The boom of a glazing robot hinges at its root on the mast, and the lifting head hinges at the boom's tip. Both joints use the same bearing housing, so we need 300 a year.

Positions are from the machine's middle, along the hinge axis. The moving fork's inner faces are at 60 mm on each side. The housing is carried by a pair of steel plates, permanently joined to it: at the mast they lie from 40 to 52.7 mm, at the boom's tip from 48 to 57.5 mm. Holes in those plates are cut to suit.

A 40 mm pin turns in two flanged bushes, one from each end. They measure 44 mm outside and 26 mm long, with a flange 53 mm across and 2 mm thick. With the heaviest pane the tip joint carries up to about 60 kN and the root joint 45 kN; both swing slowly. Dust and rain get in.

Two bushes share 60 kN, which over 40 x 26 mm is about 29 MPa each. They only last if they lie on one axis, so a single piece carries both, and its 44 mm bore is honed after welding, when the heat has done its pulling. The model shows the honed bore: turn it to 43.7 mm before welding, or the hone has no metal to take and the bushes end up loose.

It is turned from S355, which welds well to the plates. The length is 115 mm: with a flange of 2 mm at each end that makes 119 mm in the fork's 120 mm, or 0.5 mm of play a side. It also reaches through both pairs of plates, so one part serves both joints.

The outside is 70 mm. The 13 mm wall keeps the bore from closing much under the weld and backs the whole 53 mm flange. Chamfers of 0.8 mm at the bore help the bushes in.

The model, in FreeCAD:

```python
"""Main boss."""

import FreeCAD as App
import Part
from FreeCAD import Vector

outside = 70
bore = 44
length = 115

base = Vector(0, 0, -length / 2)
boss = Part.makeCylinder(outside / 2, length, base)
boss = boss.cut(Part.makeCylinder(bore / 2, length, base))
rims = [e for e in boss.Edges if isinstance(e.Curve, Part.Circle)]
boss = boss.makeChamfer(0.8, rims)

result = boss
Part.show(result)
```
